- The hand squeezes this against a cream dispenser's bottle to open the outlet valve.
- Datum: the pivot, a 2.9 mm pin through an 18 mm wide lug whose end is rounded to 3.1 mm. On the side toward the bottle's axis the lug steps out to 5.2 mm radius, from 11° above level downward.
- The valve's axis leans 30° from upright, away from the bottle, and passes 18.4 mm from the pivot.
- Push face: flat, 17 mm wide, square to that axis, 4.1 mm beyond the pivot along it; it must move back 2.5 mm.
- A 10 mm nozzle spigot runs along the axis through the lever. The nozzle widens to 15.5 mm at 12.1 mm beyond the pivot.
- Bottle: 32 mm radius at 76 mm below the pivot; its axis is 6 mm behind the pivot.
- Valve force is 127 N, for at most 50 N of grip. Survives 150 N anywhere on the handle.
- Wet hands, dishwasher. 50,000 a year.

The lever has to straddle the lug, let the spigot through and fit a hand. Investment-cast 304 does this in one piece, hollow toward one side so that it leaves its die.

Two cams of 12 mm radius press the face on either side of an 11 mm slot. They start 13.9 mm from the pivot. At the middle of the grip the hand's lever arm is about 53 mm, so opening takes 127 × 13.9 / 53 = 33 N. A 3 mm flat on each cam lies on the face at full stroke, so a hard squeeze doesn't bear on a line.

The handle turns down beside the bottle and ends 87 mm from the pivot. Its back is 1.9 mm thick at the tip and grows to 4.2 mm where the knee's bend begins. At the handle's root, where it is about 4.2 mm thick, 150 N at the tip gives about 125 MPa.

The 1.7 mm cheeks stand 18.6 mm apart, 0.3 mm clear of the lug on each side. The nose is hollowed to 3.8 mm radius and turns round the lug's end with 0.7 mm to spare. Its lip stops at 15° above level, 4° short of the lug's step.

CAD program (FreeCAD, mm):

```python
"""Lever. The origin is the pivot; only `pivot`, `boss_s`, `cap_s` and on_outlet count from the point where the valve's axis meets the bottle's."""

import math
import FreeCAD as App
import Part
from FreeCAD import Vector

splay = 30
edge_r = 1
pivot = Vector(-6, 0, 47.2)
boss_s = 42.5
stroke = 2.5
cap_t = 3
lever_w, lever_t, cheek_t, nose_r, lip_angle = 22, 1.9, 1.7, 5.7, 15
top_slope, top_l, knee_r, handle_slope, handle_l, handle_h, handle_tip_r = 18, 37.5, 18, 74.5, 64, 4.6, 10.8
cheek_corner, crook, crook_r, hollow_r = Vector(-24, 0, -17.5), Vector(-34.5, 0, -10.3), 5, 2.5
knee_t = 4.6  # the handle's wall thickens toward this to bear a full grip; the knee's rounding stops it at 4.2, where its hollow has all but run out
cam_u, cam_r, cam_lead, cam_flat, cam_h = 4.5, 12, 10, 3, 3.3  # the cams roll on the push face and lie flat on it at full stroke
knuckle_room_r = 1  # the hollow's fillet shrinks to this inside the nose, where it turns round the lug's cast knuckle
slot_x, slot_l, slot_w = -19.8, 13.9, 11  # slot for the nozzle
pivot_hole = 3
cap_s = boss_s + stroke


def polar(length, angle):
    return Vector(length * math.cos(math.radians(angle)), 0, length * math.sin(math.radians(angle)))


def mitre(inset, a, b):
    """How far the corner between lines at slopes a and b moves when both are set down by inset."""
    return polar(inset / math.cos(math.radians(a - b) / 2), (a + b) / 2 - 90)


def on_outlet(u, s):
    """Side view of the place s along the outlet axis and u toward the pivot."""
    return polar(u, splay) + polar(s, splay + 90)


def side_solid(outline, half_w, width):
    """Solid with the edges of outline as its side view, extruded from y = half_w toward -y."""
    face = Part.Face(Part.Wire(outline))
    return face.translated(Vector(0, half_w, 0)).extrude(Vector(0, -width, 0))


def near(body, point, y=0):
    """The body's edge whose middle is nearest to a point of the side view."""
    target = Vector(point.x, y, point.z)
    return min(body.Edges, key=lambda edge: (edge.CenterOfMass - target).Length)


cam_centre = on_outlet(cam_u, cap_s + cap_t + cam_r) - pivot
cam_rise = cam_centre.dot(on_outlet(0, 1))
swing = math.degrees(math.asin(cam_rise / cam_centre.Length) - math.asin((cam_rise - stroke) / cam_centre.Length))


def lever_back(inset):
    """Side view of the lever's back, or of a line further in: its start on the nose, the knee, the tip."""
    knee = polar(nose_r, 90 + top_slope) - polar(top_l, top_slope)
    tip = knee - polar(handle_l - inset, handle_slope) + polar(inset, handle_slope - 90)
    return polar(nose_r - inset, 90 + top_slope), knee + mitre(inset, top_slope, handle_slope), tip


def round_handle(body, tip, depth, half_w, tip_r, r):
    """Rounds the handle's end, then the edges that run round from its two sides."""
    end = tip + polar(depth / 2, handle_slope - 90)
    back = tip + polar(handle_l / 2, handle_slope)
    body = body.makeFillet(tip_r, [near(body, end, -half_w), near(body, end, half_w)])
    return body.makeFillet(r, [near(body, back, -half_w), near(body, back, half_w)])


def lever_hollow():
    """The room between the cheeks and in the spoon of the handle."""
    start, knee, tip = lever_back(lever_t)
    knee = knee + polar((knee_t - lever_t) / math.sin(math.radians(handle_slope - top_slope)), top_slope)
    lip, half_w = polar(nose_r - lever_t, 0), lever_w / 2 - cheek_t
    out = tip + polar(2 * handle_h, handle_slope - 90)
    outline = Part.makePolygon([start, knee, tip, out, Vector(lip.x, 0, out.z), lip]).Edges
    outline.append(Part.Arc(lip, polar(nose_r - lever_t, (90 + top_slope) / 2), start).toShape())
    hollow = side_solid(outline, half_w, 2 * half_w)
    hollow = hollow.makeFillet(knee_r - lever_t, [near(hollow, knee)])
    return round_handle(hollow, tip, 2 * handle_h, half_w, handle_tip_r - cheek_t, hollow_r)


def knuckle_room():
    """The room inside the lever's nose for the lug's knuckle."""
    half_w = lever_w / 2 - cheek_t
    room = Part.makeCylinder(nose_r - lever_t, 2 * half_w, Vector(0, half_w, 0), Vector(0, -1, 0))
    rims = [edge for edge in room.Edges if isinstance(edge.Curve, Part.Circle)]
    return room.makeFillet(knuckle_room_r, rims)


start, knee, tip = lever_back(0)
chin_angle = -55
front, chin = tip + polar(handle_h, handle_slope - 90), polar(nose_r, chin_angle)
elbow = front + polar((crook - front).dot(polar(1, handle_slope)), handle_slope)

# the cheek's lower edge is an arc that leaves the nose tangentially at the chin
chord = cheek_corner - chin
heading = chin_angle - 90
bend = (math.degrees(math.atan2(chord.z, chord.x)) - heading) / 2
cheek_middle = chin + polar(chord.Length / 2 / math.cos(math.radians(bend)), heading + bend)

outline = [
    Part.Arc(start, Vector(nose_r, 0, 0), chin).toShape(),
    Part.Arc(chin, cheek_middle, cheek_corner).toShape(),
]
outline += Part.makePolygon([cheek_corner, elbow, front, tip, knee, start]).Edges
lever = side_solid(outline, lever_w / 2, lever_w)
lever = lever.makeFillet(knee_r, [near(lever, knee)])
lever = lever.makeFillet(crook_r, [near(lever, elbow)])
lever = lever.makeFillet(1.5, [near(lever, cheek_corner)])
lever = round_handle(lever, tip, handle_h, lever_w / 2, handle_tip_r, edge_r)
lever = lever.cut(lever_hollow()).cut(knuckle_room())

lip_side, lip_end = polar(2 * nose_r, lip_angle), polar(2 * nose_r, lip_angle - 90)
lip_outline = Part.makePolygon([Vector(), lip_end, lip_end + lip_side, lip_side, Vector()]).Edges
lever = lever.cut(side_solid(lip_outline, lever_w / 2 - cheek_t, lever_w - 2 * cheek_t))

low, middle, high = (
    cam_centre + polar(cam_r, splay - 90 + angle) for angle in (-swing, (cam_lead - swing) / 2, cam_lead)
)
heel = low - polar(cam_flat, splay - swing)
rise = Vector(0, 0, cam_h)
cam_outline = [Part.Arc(low, middle, high).toShape()]
cam_outline += Part.makePolygon([high, high + rise, heel + rise, heel, low]).Edges
cam = side_solid(cam_outline, -(slot_w / 2 + 0.2), (lever_w - slot_w - cheek_t) / 2)
lever = lever.fuse(cam).fuse(cam.mirror(Vector(0, 0, 0), Vector(0, 1, 0)))

slot_r = slot_w / 2
left, right = slot_x - (slot_l - slot_w) / 2, slot_x + (slot_l - slot_w) / 2
slot_outline = Part.Wire([
    Part.Arc(Vector(left, slot_r, nose_r), Vector(left - slot_r, 0, nose_r), Vector(left, -slot_r, nose_r)).toShape(),
    Part.makeLine(Vector(left, -slot_r, nose_r), Vector(right, -slot_r, nose_r)),
    Part.Arc(Vector(right, -slot_r, nose_r), Vector(right + slot_r, 0, nose_r), Vector(right, slot_r, nose_r)).toShape(),
    Part.makeLine(Vector(right, slot_r, nose_r), Vector(left, slot_r, nose_r)),
])
slot = Part.Face(slot_outline).extrude(Vector(0, 0, -3 * nose_r))
lever = lever.cut(slot)
lever = lever.cut(Part.makeCylinder(pivot_hole / 2, lever_w, Vector(0, lever_w / 2, 0), Vector(0, -1, 0)))

result = lever.removeSplitter()
Part.show(result)
```
